- Turns the water through 90° from a cannon's tilt joint into its nozzle, and carries the nozzle.
- Datum: where the tilt axis crosses the jet's axis.
- Tilt joint: a stainless tube end, 90 mm outside and 82.9 mm inside, to be welded on, 64 mm out along the tilt axis.
- Nozzle: mounting face 105 mm along the jet. A 79.9 mm spigot with a 3 mm O-ring, 81.2 mm across in its groove, enters by 12 mm; a 10 mm thick support disc, 79.7 mm across, lies below it.
- Clamp ring: four M6 screws on a 120 mm circle, the first 20° from upright toward the tilt joint, reaching 15 mm in.
- Loads: 10 bar inside, 40 L/s, 1600 N back along the jet.
- Spray and radiant heat.
- 120 a year.

A bent passage between two round openings is a foundry shape, and it must weld to stainless tube. I sand-cast it in 304 round one bent core and machine only the two ends.

The body is a ball of 114 mm with a 96 mm hollow, so the water turns in a wide space between the 76 mm inlet and the 72 mm outlet. Strength hardly matters: 1.0 × 48 / (2 × 9) is 3 MPa in the ball. The 9 mm wall is there for the casting.

Toward the nozzle a 104 mm barrel grows into a 136 mm flange, by a cone that also gives the M6 threads more depth than the flange's 12 mm.

The mouth is bored to 80 mm, 22 mm deep. Disc and spigot stack in it, and its smooth wall seals the O-ring. The ring stands 0.6 mm proud of the bore, and the edge of a plain 0.5 mm chamfer can cut it on the way in. So the mouth has a lead-in at 20° to the bore, 2.5 mm deep and 81.8 mm across at the face, which clears the ring by 0.3 mm all round. The side port is 90 mm outside, to match the tube it is welded to. Inside, a plain 76 mm bore doesn't match: its wall is 7 mm and the tube's 3.55 mm, which leaves a 3.45 mm ledge at the root of the weld. So I bore the port to 82.9 mm at its end and taper it down to 76 mm over 14 mm.

The part in build123d (millimetres):

```python
"""Outlet elbow. z runs along the jet, x points up when the jet is level, and the tilt joint lies toward +y."""

import math
from build123d import *

LEAD_IN = 2.5  # depth of the O-ring's lead-in, at 20 degrees to the bore
PORT_Y = 64
TUBE_BORE, PORT_TAPER = 82.9, 14  # over this length the port opens to the bore of the tube that it is welded to
BALL_R = 57
BARREL_R = 52
ELBOW_FACE = 105
ELBOW_FLANGE_T = 12
YOKE_R = 68
YOKE_PCD, SOCKET_D, SPIDER_T, SPIGOT_L = 120, 80, 10, 12
ROLL = -25
UP, DOWN = (Align.CENTER, Align.CENTER, Align.MIN), (Align.CENTER, Align.CENTER, Align.MAX)


def polar(radius, degrees, centre=(0, 0)):
    return centre[0] + radius * math.cos(math.radians(degrees)), centre[1] + radius * math.sin(math.radians(degrees))


def circle_of(pcd, count, start=0):
    return [polar(pcd / 2, start + 360 * k / count) for k in range(count)]


def half_section(*corners):
    """The sketch of a turned shape. A corner is (radius, z), or (radius, z, chamfer)."""
    points = []
    for k, corner in enumerate(corners):
        here, neighbours = Vector(corner[:2]), (corners[k - 1], corners[(k + 1) % len(corners)])
        points += [here + (Vector(other[:2]) - here).normalized() * corner[2] for other in neighbours] if corner[2:] else [here]
    with BuildSketch(Plane.XZ) as section:
        Polygon(*points, align=None)
    return section.sketch


def top(z):
    return Plane.XY.offset(z)


def holes(face, places, d, depth, sink=0, counter=None):
    """Holes into a face of the piece being built, with a 90 degree sink of that diameter or a counterbore (diameter, depth)."""
    mouth = [(counter[0] / 2, 0), (counter[0] / 2, -counter[1]), (d / 2, -counter[1])] if counter else [(sink / 2, 0), (d / 2, (d - sink) / 2)] if sink else [(d / 2, 0)]
    with BuildPart(mode=Mode.PRIVATE) as drill:
        revolve(half_section((0, 0), *mouth, (d / 2, -depth), (0, -depth)), Axis.Z)
    with Locations(*[face.location * Pos(*place) for place in places]):
        add(drill.part, mode=Mode.SUBTRACT)


def sealing_seat(z, d, depth):
    """A bore down from z, on the axis of the piece being built, with a lead-in that an O-ring slides past unhurt."""
    r, mouth = d / 2, d / 2 + LEAD_IN * math.tan(math.radians(20))
    revolve(half_section((0, z), (mouth, z), (r, z - LEAD_IN), (r, z - depth), (0, z - depth)), Axis.Z, mode=Mode.SUBTRACT)


def elbow_body(grow):
    """The ball with its barrel and flange; grow lengthens both ends."""
    flange, face = ELBOW_FACE - ELBOW_FLANGE_T, ELBOW_FACE + grow
    with BuildPart(mode=Mode.PRIVATE) as body:
        Sphere(BALL_R, rotation=(0, 0, -90))
        revolve(half_section((0, 0), (BARREL_R, 0), (BARREL_R, flange - 8), (YOKE_R, flange), (YOKE_R, face), (0, face)), Axis.Z)
        with Locations(Plane.XZ):
            Cylinder(45, PORT_Y + grow, align=DOWN)
    return body.part


def elbow_room(past):
    with BuildPart(mode=Mode.PRIVATE) as room:
        Sphere(BALL_R - 9, rotation=(0, 0, -90))
        Cylinder(36, ELBOW_FACE + past, align=UP)
        port = half_section((0, 0), (38, 0), (38, PORT_Y - PORT_TAPER), (TUBE_BORE / 2, PORT_Y), (TUBE_BORE / 2, PORT_Y + past), (0, PORT_Y + past))
        revolve(port.rotate(Axis.X, -90), Axis.Y)  # turned toward the tilt joint
    return room.part


with BuildPart() as elbow:
    add(elbow_body(0))
    add(elbow_room(1), mode=Mode.SUBTRACT)
    sealing_seat(ELBOW_FACE, SOCKET_D, SPIGOT_L + SPIDER_T)
    holes(top(ELBOW_FACE), circle_of(YOKE_PCD, 4, 45 + ROLL), 6, 20)

result = elbow.part
```
